- Encloses the filter wheel at the front of a microscope illuminator against dust and stray light. Indoor use, handled daily; 500 a year.
- Datum: port axis, x right, y rear; z = 0 is 5 mm below the stand's top face.
- Body, above the cover's floor: M3 threads at (±56.5, -1.5), seat z = 10.5, and at (±43, -65.5), seat z = 11.1. The front pair takes studs with 6 mm shoulders. From y = -51 rearward a slab of the body, 102 mm wide, reaches down through the cover's floor to z = 5.
- Filter wheel: 116 mm across, axis at y = -29, z = 54.5 to 60.8; a thumb turns it from the front.
- Label strip: 90 x 12.4 mm, 2 mm thick, below the wheel; its cards drop in from above and need 12 mm of free height.
- Side door, right: outer face x = 68, from y = -61 rearward, z = 15.5 to 75.5. It slides to the rear on hooks behind the opening's edges.
- Top plate: 100 mm wide, lies on the roof ahead of y = -30 at z = 78.8; M3 screws at (±32, -39.5). Behind y = -30 it reaches down to z = 77.
- Head ring, under the top plate: 80 mm flange on the port axis, z = 74 to 77. Its M4 clamp screw lies along x at z = 81 and is reached from the right, across the roof.
- Dimmer: M7 bush through the left wall at y = 8, z = 35. A lug 7.8 mm behind the bush's axis, 1.2 mm wide and 2.4 mm high, keeps it from turning.

A bowed shell with this many openings suits moulding, even at 500 a year. I choose ABS with walls of about 2.5 mm, and about 4.3 mm in the strip ahead of the door. The mould core leaves through the open rear, so the inside has 0.5° of draft that way. The door opening and other side features need slides.

The wheel's front edge lies at y = -87 and the cover's at -88.5, so the wheel does not stick out. A funnel 4 mm deep around the 80 mm slot leaves 2.5 mm of rim for the thumb. Behind the funnel and the label recess the inner wall steps inward, which keeps about 2 mm of plastic there.

The door runs on lips 2.4 mm high, along the top and bottom of its opening. The opening has no rear edge, so the door can slide out.

The floor follows the draft: 3 mm thick at the side screws and 3.6 mm at the studs. The stud holes are 6.4 mm, so the shoulders seat on the body and do not crush the plastic. Threaded inserts in the roof take the top plate's screws.

The part in FreeCAD (millimetres):

```python
"""Front cover."""

import FreeCAD as App
import Part
from FreeCAD import Vector
from math import copysign, cos, radians, sin, sqrt, tan

HALF_W = 50
SLAB_HALF = 51
SLAB_Y = -51
EAR_Z = 10.5
PLATE_STEP_Y = -30
PLUG_X = 32
NOSE_SCREWS = [(s * PLUG_X, -39.5) for s in (-1, 1)]
STUDS, STUD_SHOULDER = [(-43, -65.5), (43, -65.5)], 6
COVER_SCREWS = [(-56.5, -1.5), (56.5, -1.5)]  # the right one takes a longer screw, which also ends the door's travel
CLAMP_Z = 81
GROOVE_D = 6
FLANGE_D = 80
COVER_HALF, COVER_Y, BOW_R, CORNER_R = 68, -88.5, 230, 9
COVER_Z, SKIRT_Z, SKIRT_IN, ROOF_Z = 7.5, 11.3, 5, 78.7
COVER_END, BROW_END, BROW_Z, BROW_NOTCH = 29, 35, 60, 55.5
WALL, DRAFT, CEILING_Z, LIP_X, LIP_H = 2.5, 0.5, 76.3, (63.7, 65.6), 2.4
SLOT_HALF, SLOT_Z, FUNNEL_HALF, FUNNEL_Z, FUNNEL_DEPTH = 40, (53.7, 61.5), 44.5, (46.5, 70), 4
WINDOW_HALF, WINDOW_Z, WINDOW_R, WINDOW_DEPTH = 45, (19, 44.3), 4.5, 2
DOOR_Y = -61
DOOR_Z = (15.5, 75.5)
PLAY = 0.2
RECESS_X, RECESS = 66.8, [(-35, 49.7), (21, 57.5), (21, 80), (-35, 80)]
DIMMER_AT = (8, 35)
DIMMER_LUG = -7.8
CLEARANCE = {2: 2.4, 2.5: 2.9, 3: 3.4, 4: 4.5, 5: 5.5}
BOW_Y = COVER_Y + BOW_R


def span(x0, x1, y0, y1):
    return [(x0, y0), (x1, y0), (x1, y1), (x0, y1)]


def block(x0, x1, y0, y1, z0, z1):
    return Part.makeBox(x1 - x0, y1 - y0, z1 - z0, Vector(x0, y0, z0))


def pins(points, z, d, height):
    return Part.makeCompound([Part.makeCylinder(d / 2, height, Vector(x, y, z)) for x, y in points])


def polygon_face(points):
    return Part.Face(Part.makePolygon([*points, points[0]]))


def slab(half, heights, radius, y, depth):
    """A plate with round corners, from y toward the front."""
    low, high = heights
    plate = block(-half, half, y - depth, y, low, high)
    return plate.makeFillet(radius, [e for e in plate.Edges if e.BoundBox.YLength > depth / 2])


def half_space(at, normal):
    """A block large enough to keep all that lies on one side of a plane."""
    space = block(-200, 200, -200, 200, 0, 200)
    space.Placement = App.Placement(at, App.Rotation(Vector(0, 0, 1), normal))
    return space


def bowed(profile):
    """Sweeps a profile of depths behind the front face and heights along the bow."""
    c, s = cos(radians(70)), sin(radians(70))
    points = [Vector((depth - BOW_R) * c, BOW_Y + (depth - BOW_R) * s, z) for depth, z in profile]
    return polygon_face(points).revolve(Vector(0, BOW_Y, 0), Vector(0, 0, 1), 40)


def bowed_plan(corners, front, radius, bow, z, inset=0):
    """The outline of a plan with a bowed front and round front corners, drawn in by an inset."""
    centre = Vector(0, front + bow, z)
    sides = []
    for (x0, y0), (x1, y1) in ((corners[0], corners[3]), (corners[1], corners[2])):
        way = Vector(x1 - x0, y1 - y0, 0).normalize()
        out = Vector(way.y, -way.x, 0) * copysign(1, x0)
        across = (Vector(x0, y0, z) - centre).dot(out) - radius
        arm = out * across - way * sqrt((bow - radius) ** 2 - across**2)
        corner, nose, r = centre + arm, Vector(arm).normalize(), radius - inset
        side = corner + out * r
        rear = side + way * ((y1 - inset - side.y) / way.y)
        sides.append((rear, side, corner + (out + nose).normalize() * r, corner + nose * r))
    (rear0, side0, mid0, front0), (rear1, side1, mid1, front1) = sides
    return Part.Wire(
        [
            Part.LineSegment(rear0, side0).toShape(),
            Part.Arc(side0, mid0, front0).toShape(),
            Part.Arc(front0, centre - Vector(0, bow - inset, 0), front1).toShape(),
            Part.Arc(front1, mid1, side1).toShape(),
            Part.LineSegment(side1, rear1).toShape(),
            Part.LineSegment(rear1, rear0).toShape(),
        ]
    )


def bowed_body(corners, front, radius, bow, z, height, foot, inset):
    """Extrudes a bowed plan upward from z, on a foot that narrows by the inset."""
    plan = bowed_plan(corners, front, radius, bow, z)
    sole = bowed_plan(corners, front, radius, bow, z - foot, inset)
    upper = Part.Face(plan).extrude(Vector(0, 0, height))
    return upper.fuse(Part.makeLoft([sole, plan], True, True))


def cover_room():
    """The inside of the front cover, drafted toward its open rear."""
    slope, left = tan(radians(DRAFT)), COVER_HALF - 3
    corners = [
        (-left + 25 * slope, -100),
        (LIP_X[0] - 25 * slope, -100),
        (LIP_X[0] + 135 * slope, 60),
        (-left - 135 * slope, 60),
    ]
    hollow = bowed_body(corners, COVER_Y + WALL, 6, BOW_R - WALL, EAR_Z + 2, 70, 2, 2 * tan(radians(56)))
    # the wall follows the window and the funnel inward
    wall = bowed(
        [
            (1, WINDOW_Z[0] - 3),
            (4, WINDOW_Z[0] - 1.5),
            (4, 49.5),
            (6.1, SLOT_Z[0] - 0.7),
            (6.1, SLOT_Z[1] + 0.7),
            (1, FUNNEL_Z[1] + 3),
        ]
    ).common(block(-WINDOW_HALF - WALL, WINDOW_HALF + WALL, -100, 0, 0, 90))
    y = COVER_SCREWS[0][1]
    hollow.rotate(Vector(0, y, EAR_Z), Vector(1, 0, 0), -DRAFT)
    return hollow.common(half_space(Vector(0, BROW_END, CEILING_Z), Vector(0, slope, -1))).cut(wall)


def window():
    """The label window, sunk behind the bowed front."""
    return bowed(span(-1, WINDOW_DEPTH, 0, 50)).common(slab(WINDOW_HALF, WINDOW_Z, WINDOW_R, 0, 100))


def funnel():
    """The thumb recess round the wheel slot."""
    low, high, side = SLOT_Z[0] - 0.3, SLOT_Z[1] + 0.3, SLOT_HALF + 0.3
    outer, inner = (
        BOW_Y - sqrt((BOW_R - depth) ** 2 - x**2) for depth, x in ((0, FUNNEL_HALF), (FUNNEL_DEPTH, side))
    )
    half = [(4 * FUNNEL_HALF - 3 * side, 4 * outer - 3 * inner), (2 * side - FUNNEL_HALF, 2 * inner - outer)]
    outline = [*half, *[(-x, y) for x, y in reversed(half)]]
    plan = polygon_face([Vector(x, y, 0) for x, y in outline]).extrude(Vector(0, 0, 90))
    recess = bowed(
        [
            (-FUNNEL_DEPTH, 2 * FUNNEL_Z[0] - low),
            (FUNNEL_DEPTH, low),
            (FUNNEL_DEPTH, high),
            (-FUNNEL_DEPTH, 2 * FUNNEL_Z[1] - high),
        ]
    ).common(plan)
    corners = [
        e
        for e in recess.Edges
        if abs(e.CenterOfMass.x) > side + 1 and e.BoundBox.YLength > 5 and e.BoundBox.ZLength > 5
    ]
    return recess.makeFillet(1.8, corners)


def recess_outline(x, grow):
    """The outline of the sunk field at x, with round corners, grown outward."""
    corners = [Vector(x, y, z) for y, z in RECESS]
    axis, radius = Vector(1, 0, 0), 1.5
    arcs = []
    for i, corner in enumerate(corners):
        out0 = (corner - corners[i - 1]).cross(axis).normalize()
        out1 = (corners[(i + 1) % len(corners)] - corner).cross(axis).normalize()
        centre = corner - (out0 + out1) * (radius / (1 + out0.dot(out1)))
        r = radius + grow
        arcs.append((centre + out0 * r, centre + (out0 + out1).normalize() * r, centre + out1 * r))
    edges = []
    for i, (start, mid, end) in enumerate(arcs):
        edges.append(Part.LineSegment(arcs[i - 1][2], start).toShape())
        edges.append(Part.Arc(start, mid, end).toShape())
    return Part.Wire(edges)


def side_recess():
    """The sunk field of the right side, with a ramp at its front."""
    field = [recess_outline(RECESS_X, 0), recess_outline(RECESS_X + 3, 3 * tan(radians(15)))]
    return Part.makeLoft(field, True, True).common(
        half_space(Vector(COVER_HALF, RECESS[0][0], 0), Vector(3.5, 1.2, 0))
    )


part = (
    bowed_body(
        span(-COVER_HALF, COVER_HALF, -100, COVER_END),
        COVER_Y,
        CORNER_R,
        BOW_R,
        SKIRT_Z,
        ROOF_Z - SKIRT_Z,
        SKIRT_Z - COVER_Z,
        SKIRT_IN,
    )
    .fuse(block(-COVER_HALF, COVER_HALF, COVER_END, BROW_END, BROW_Z, ROOF_Z))
    .removeSplitter()
)
roof_edges = [e for e in part.Edges if e.BoundBox.ZMin > ROOF_Z - 0.01 and e.BoundBox.YMin < BROW_END - 0.01]
part = part.makeFillet(1, roof_edges)
for cut in (cover_room(), window(), funnel(), side_recess()):
    part = part.cut(cut)
part = part.cut(slab(SLOT_HALF, SLOT_Z, 1.5, -70, 30))

# index tick under the wheel
tick = polygon_face(
    [
        Vector(-0.75, COVER_Y - 1, FUNNEL_Z[0] - 0.8),
        Vector(-0.75, COVER_Y + 0.1, FUNNEL_Z[0] - 0.8),
        Vector(-0.75, COVER_Y + FUNNEL_DEPTH + 0.8, SLOT_Z[0] + 0.2),
        Vector(-0.75, COVER_Y - 1, SLOT_Z[0] + 0.2),
    ]
).extrude(Vector(1.5, 0, 0))
groove = Part.makeCylinder(GROOVE_D / 2, 25, Vector(45, 0, CLAMP_Z - 0.3), Vector(1, 0, 0))

for cut in (
    tick,
    block(LIP_X[1], 70, DOOR_Y, 40, DOOR_Z[0] - PLAY, DOOR_Z[1] + PLAY),
    block(60, 70, DOOR_Y, 40, DOOR_Z[0] - PLAY + LIP_H, DOOR_Z[1] + PLAY - LIP_H),
    block(-HALF_W - 0.3, HALF_W + 0.3, PLATE_STEP_Y - 0.3, 40, 74, 80),
    block(-BROW_NOTCH, BROW_NOTCH, COVER_END + 0.5, 40, 74, 80),
    pins([(0, 0)], 74, FLANGE_D + 2, 6),
    pins(NOSE_SCREWS, ROOF_Z - 4, 4, 4),
    groove,
    block(-SLAB_HALF - 1, SLAB_HALF + 1, SLAB_Y - 1, 40, 0, 12),
    pins(STUDS, COVER_Z, STUD_SHOULDER + 0.4, 5),
):
    part = part.cut(cut)

# clearance holes with the countersink of ISO 10642
part = part.cut(pins(COVER_SCREWS, COVER_Z, CLEARANCE[3], 5))
for x, y in COVER_SCREWS:
    part = part.cut(Part.makeCone(1.12 * 3, 0, 1.12 * 3, Vector(x, y, COVER_Z)))

dimmer_y, dimmer_z = DIMMER_AT
lug_y = dimmer_y - DIMMER_LUG
part = part.cut(Part.makeCylinder(7.2 / 2, 3, Vector(-COVER_HALF, dimmer_y, dimmer_z), Vector(1, 0, 0)))
part = part.cut(
    block(-COVER_HALF, -COVER_HALF + 3, lug_y - 1.6 / 2, lug_y + 1.6 / 2, dimmer_z - 2.8 / 2, dimmer_z + 2.8 / 2)
)

result = part.removeSplitter()
Part.show(result)
```
